- Hollow shaft of a robot joint's motor; it drives the gear's wave generator and carries the brake.
- Positions from its gear end:
  - bearing, 25 mm bore: 0 to 7 mm
  - wave generator, 30 mm bore, pressed on: 8 to 17 mm
  - lip seal for a 35 mm shaft: at 36 mm
  - rotor, 40 mm bore, bonded: 46.5 to 66.5 mm
  - bearing, 30 mm bore: 68.5 to 75.5 mm; this one locates the shaft
  - brake discs, 25 mm bore with two flats 23.8 mm apart: from 80.5 mm
  - brake's locking ring, 24.95 mm bore, pressed on until it meets the shaft's end: 87.5 to 91.5 mm
- A tube, 20 mm outside, runs through the middle and turns with the joint's output.
- 3,030 rpm; up to 2.7 N m when the brake slips; gear thrust up to 200 N either way
- 18,000 a year

Seven seats share this axis, so all are ground in one holding on a turned shaft of 42CrMo4. The seal runs on the ground steel at 5.6 m/s, which calls for about 55 HRC. Quenched and tempered 42CrMo4 has only about 30 HRC, so the seal's track is induction hardened to 55 HRC, from 34 to 40 mm. This is done before grinding, which then takes off the distortion.

Diameters rise from both ends to a collar beside the rotor, so each part goes on from its own side. The bore is 21.5 mm, 0.75 mm clear of the tube all round.

Thrust comes from both directions. The 30 mm bearing therefore sits between a shoulder and a round wire snap ring, in a groove with a 14 mm root radius that leaves 3.25 mm of wall.

Two flats, 23.6 mm apart, turn the brake discs. The wall there is only 1.05 mm, yet 2.7 N m on a tube of 23.6 × 21.5 mm gives about 3.4 MPa. The bearing seats have 0.01 mm of interference, the wave generator's 0.03 mm and the locking ring's 0.05 mm.

The model, in FreeCAD:

```python
"""Large motor shaft. Its axis is z, and its gear end lies at z = -63."""

import math
import FreeCAD as App
import Part
from FreeCAD import Vector

B6805 = (25, 37, 7)
B6806 = (30, 42, 7)


class LARGE:
    # size 25 strain wave gear
    gear_face = -46
    spline_face = -56
    inner_seal = (35, 42, 4)
    # motor and shafts
    stack = (-16.5, 3.5)
    rotor_bore = 20
    deck = 14
    front = B6805
    rear = B6806
    shaft_bore = 10.75
    # brake, encoders and board
    shim = (25, 35)
    lock_grip = 4


GEAR_SEAT = -23
SHIELD_CUP = 6
BRAKE_SHOULDER, SHIM, LINING, STAR = 3.5, 1, 1, 1
WAVE = 2
STAR_AT = BRAKE_SHOULDER + SHIM + LINING
WAVE_AT = STAR_AT + STAR + LINING + SHIM
LOCK_AT = WAVE_AT + WAVE
BRAKE_FLAT = 0.7
SNAP_WIRE = 2
SNAP_GROOVE = 1.1
PRESS = 0.015
BEARING_FIT = 0.005
GLUE = 0.02


def ch(r, z, size=0.4):
    """A chamfered corner of a section."""
    return r, z, "chamfer", size


def rd(r, z, radius):
    """A rounded corner of a section."""
    return r, z, "fillet", radius


def half_section(corners):
    """The face of a turned piece, from its square corners (radius, place along the axis)."""
    points = [Vector(c[0], 0, c[1]) for c in corners]
    count = len(points)
    starts, ends, finishes = [], [], []
    for i, (corner, p) in enumerate(zip(corners, points)):
        if len(corner) == 2:
            starts.append(p)
            ends.append(p)
            finishes.append(None)
            continue
        finish, size = corner[2:]
        back = (points[i - 1] - p).normalize() * size
        ahead = (points[(i + 1) % count] - p).normalize() * size
        starts.append(p + back)
        ends.append(p + ahead)
        if finish == "fillet":
            middle = p + (back + ahead) * (1 - math.sqrt(0.5))
            finishes.append(Part.Arc(p + back, middle, p + ahead).toShape())
        else:
            finishes.append(Part.LineSegment(p + back, p + ahead).toShape())
    edges = []
    for i in range(count):
        if finishes[i]:
            edges.append(finishes[i])
        edges.append(Part.LineSegment(ends[i], starts[(i + 1) % count]).toShape())
    return Part.Face(Part.Wire(edges))


def ring_shoulder(bearing):
    """Outside radius of a bearing's inner ring."""
    return round(bearing[0] / 2 + 0.16 * (bearing[1] - bearing[0]), 1)


def seal_track(m):
    """Start and end of the motor shaft's track for the inner seal."""
    return GEAR_SEAT - SHIELD_CUP - 1, m.stack[0] - 3


def rear_bearing_at(m):
    return m.deck - 1.5 - m.rear[2]


def snap_groove(m):
    """Root radius and place of the groove for the ring that keeps the rear bearing on its shoulder against the gear's thrust."""
    return (m.rear[0] - SNAP_WIRE) / 2, rear_bearing_at(m) + m.rear[2] + SNAP_WIRE / 2


m = LARGE

front, rear, brake = m.front[0] / 2 + BEARING_FIT, m.rear[0] / 2 + BEARING_FIT, m.shim[0] / 2
cam, body, rotor = m.rear[0] / 2 + PRESS, ring_shoulder(m.rear), m.rotor_bore - GLUE
start, end, shoulder = m.spline_face - m.front[2], m.deck + LOCK_AT + m.lock_grip, rear_bearing_at(m)
track, (track_at, _), (snap_root, snap_at) = m.inner_seal[0] / 2, seal_track(m), snap_groove(m)
# The seal's track is induction hardened to 55 HRC from z = -29 to -23, then ground
shaft = half_section([
    (m.shaft_bore, start), ch(front, start), (front, m.spline_face), (ring_shoulder(m.front) - 0.4, m.spline_face),
    (cam, m.spline_face + 1), (cam, m.gear_face), ch(body, m.gear_face, 0.3), (body, track_at - 3), (track, track_at), rd(track, m.stack[0] - 2, 1),
    (rotor + 1, m.stack[0] - 2), (rotor + 1, m.stack[0]), (rotor, m.stack[0]), ch(rotor, m.stack[1]), rd(body, m.stack[1], 1),
    (body, shoulder), (rear, shoulder), ch(rear, m.deck + BRAKE_SHOULDER, 0.3), (brake, m.deck + BRAKE_SHOULDER),
    ch(brake, end), (m.shaft_bore, end)]).revolve(Vector(0, 0, 0), Vector(0, 0, 1), 360)
shaft = shaft.cut(Part.makeTorus(snap_root + SNAP_GROOVE, SNAP_GROOVE, Vector(0, 0, snap_at)))
flat = brake - BRAKE_FLAT
for x in (flat, -flat - 2):
    shaft = shaft.cut(Part.makeBox(2, 2 * brake, 20, Vector(x, -brake, m.deck + BRAKE_SHOULDER)))

result = shaft.removeSplitter()
Part.show(result)
```
